- Joins a mower's cutter disc to its motor shaft. It turns at 3,000 rpm either way, with 0.25 N m peak, and is stopped by braking the motor.
- Datum: the disc's seat at z = 0, z up toward the motor.
- Shaft: 8 mm, ends at z = 0.5, tapered to 6.6 mm over its last 1.5 mm; flat 3.5 mm from the axis from there to z = 13.5; M4 thread in its end.
- Disc: plastic, 3.5 mm thick, centre hole 12.1 mm, three M4 x 10 screws from below on a 28 mm circle at 60, 180 and 300 degrees.
- Above: a fixed shield at z = 14 with a 19.5 mm hole; screw heads come down to z = 11.6 outside 13 mm radius.
- The disc must not drop if one fastener loosens.
- Wet grass. 20,000 a year.

At 3,000 rpm the disc's seat, its pilot and the shaft's bore must run true to each other. I turn them from 6061 aluminium bar in one set-up. The metal also gives the screws a proper thread, which a plastic hub would not.

The flange is 38 mm across and 6.5 mm thick, exactly the length of an M4 x 10 screw that is left above the disc. A 12 mm pilot, 2.5 mm long, centres the disc.

Torque goes through an M4 set screw on the shaft's flat: the edge of its point, 1.25 mm off the middle, sees 0.25 / 0.00125 = 200 N. It sits at z = 9.7, clear of the flange, in a boss of 18 mm.

A set screw alone could let the hub slide off. So the shaft ends on a web 3 mm thick, and a second M4 screw goes through the web into the shaft's end. Either one keeps the disc up. The boss stops at 13.5, 0.5 mm below the shield. Between its chamfer and the edge of the shield's hole that leaves 1.2 mm, a narrow way for grass.

The part in CadQuery (millimetres):

```python
"""Disc hub."""

import cadquery as cq

HUB_FLANGE, HUB_BOSS, HUB_PILOT, HUB_PCD = (38, 6.5), (18, 13.5), (12, 2.5), 28  # diameter and height
SET_SCREW_Z, HUB_WEB = 9.7, 3  # the shaft ends on the web, and a screw through it holds the hub up
SPINDLE_D = 8

(flange, thick), (boss, high), (pilot, deep) = HUB_FLANGE, HUB_BOSS, HUB_PILOT
floor = HUB_WEB - deep

hub = (
    cq.Workplane("XZ")
    .polyline([
        (SPINDLE_D / 2, floor + 0.5), (SPINDLE_D / 2 - 0.1, floor + 0.5), (SPINDLE_D / 2 - 0.1, floor), (2.25, floor), (2.25, -deep),
        (pilot / 2 - 0.5, -deep), (pilot / 2, 0.5 - deep), (pilot / 2, 0), (flange / 2, 0), (flange / 2, thick), (boss / 2, thick),
        (boss / 2, high - 0.5), (boss / 2 - 0.5, high), (SPINDLE_D / 2 + 0.4, high), (SPINDLE_D / 2, high - 0.4),
    ])
    .close()
    .revolve(360, (0, 0, 0), (0, 1, 0))
    .copyWorkplane(cq.Workplane("XY", origin=(0, 0, thick)))
    .polarArray(HUB_PCD / 2, 60, 360, 3)
    .hole(4)  # M4
)
set_screw = cq.Workplane("YZ", origin=(0, 0, SET_SCREW_Z)).circle(4 / 2).extrude(boss)
hub = hub.cut(set_screw)  # M4, for the set screw

result = hub
```
